The drone's camera tilts by hand between two cheeks. Its housing is in two halves that meet in the plane of the tilt axis; this is the half that looks out. Distances are in mm from the middle of that axis.

- Cheeks: from 10.8 to 13.0 on each side, with round seats 4.2 across.
- A rubber ring, 4 inside and 1 thick, goes round each pivot and must be squeezed to 0.8 between housing and cheek.
- Camera module: 8.6 square for the first 3 ahead of the axis plane, then 8 square to 6.8; its lens barrel, 7 across, ends at 8.3.
- Rear half: 20 wide and 14 high at the joint; two 1.4 mm screws come through it, 7 either side, reaching 4.8 forward.
- Looking ahead, a fixed stop bears on top, 7 up and 5 forward.
- 50,000 a year.

Splitting the housing through the tilt axis lets each half carry half of both pivots, so they mould without slides. ABS does for this: the loads are a fingertip's, and it holds the small screws.

The box is 20 mm wide at the joint. That puts its sides 10 mm out, leaving the 0.8 mm gap that squeezes the rubber rings. The half-round pivots are 4 mm across and reach to 13 mm, the cheeks' full width, with a small lead-in at the tips.

The front wall ends at 8 mm and is 1.2 mm thick, so the module's shoulder at 6.8 mm rests against it. The lens comes through a 7.1 mm hole, and a raised bezel 0.6 mm high stands round the barrel. Two pairs of ribs inside, above and below the module, keep the picture upright. Each rib is 1.2 mm wide and stands 0.1 mm clear. A single one on the middle line would let the module turn about 7° either way; set 3.5 mm either side of the middle, they leave it about 1.4°. Screw bosses stand on either side, tied to the side walls, with 1.1 mm pilots 5.4 mm deep. The flat top meets the stop directly.

The part in CadQuery (millimetres):

```python
"""Camera front. The origin is the middle of the tilt axis, which runs along x; z points forward along the line of sight, and y down."""

import math
import cadquery as cq

SKIN = 1.2  # the housing's wall
DRAFT = math.tan(math.radians(1))
SLIGHT = 0.6  # draft of posts and ribs, in degrees
ENTRY = 0.3  # lead-in of moulded pegs and bores
CAMERA_W, CAMERA_H, CAMERA_FRONT, LENS_D, CAMERA_SCREW_X = 20, 14, 8, 7, 7
TRUNNION_D = 4
CHEEK_X = 10.8
CHEEK_T = 2.2


def outline(inset, z):
    """The nose's rounded outline at height z, with every side moved in by inset."""
    sketch = cq.Sketch().rect(CAMERA_W - 2 * inset, CAMERA_H - 2 * inset).vertices().fillet(3 - inset)
    return sketch.moved(cq.Location((0, 0, z)))


def camera_nose(inset):
    shoulder = CAMERA_FRONT - 1 - 0.4 * inset
    return (
        cq.Workplane("XY")
        .placeSketch(
            outline(inset, 0),
            outline(inset + shoulder * DRAFT, shoulder),
            outline(1.1 + 0.45 * inset, CAMERA_FRONT - inset),
        )
        .loft(ruled=True)
    )


def trunnion():
    """The upper half of the pin on the +x side."""
    start, end = CAMERA_W / 2 - 0.8, CHEEK_X + CHEEK_T
    return (
        cq.Workplane("YZ", origin=(start, 0, 0))
        .circle(TRUNNION_D / 2)
        .extrude(end - start)
        .faces(">X")
        .chamfer(ENTRY)
        .intersect(cq.Workplane("XY").box(20, 10, 5, centered=(False, True, False)))
    )


screws = [(-CAMERA_SCREW_X, 0), (CAMERA_SCREW_X, 0)]
screw_posts = cq.Workplane("XY").pushPoints(screws).circle(3 / 2).extrude(CAMERA_FRONT, taper=-SLIGHT)
screw_ribs = (
    cq.Workplane("XY", origin=(0, 0, CAMERA_FRONT))
    .pushPoints([(-CAMERA_SCREW_X - 1.6, 0), (CAMERA_SCREW_X + 1.6, 0)])
    .rect(2.4, 1.2)
    .extrude(-CAMERA_FRONT, taper=SLIGHT)
)
# pairs of ribs above and below the module keep it upright
module_ribs = (
    cq.Workplane("XY", origin=(0, 0, CAMERA_FRONT))
    .rarray(7, 10.7, 2, 2)
    .rect(1.2, 2)
    .extrude(1 - CAMERA_FRONT, taper=SLIGHT)
)
room = camera_nose(SKIN).cut(screw_posts).cut(screw_ribs).cut(module_ribs)

# bezel
bezel = (
    cq.Workplane("XY", origin=(0, 0, CAMERA_FRONT))
    .circle((LENS_D + 2.2) / 2 + 0.6 * 0.5)
    .extrude(0.6, taper=math.degrees(math.atan(0.5)))
)
screw_holes = cq.Workplane("XY").pushPoints(screws).circle(1.1 / 2).extrude(5.4)
lens_hole = (
    cq.Workplane("XY", origin=(0, 0, CAMERA_FRONT - SKIN))
    .circle((LENS_D + 0.1) / 2)
    .extrude(SKIN + 1)
)

result = (
    camera_nose(0)
    .union(trunnion())
    .union(trunnion().mirror("YZ"))
    .union(bezel)
    .cut(room)
    .cut(screw_holes)
    .cut(lens_hole)
)
```
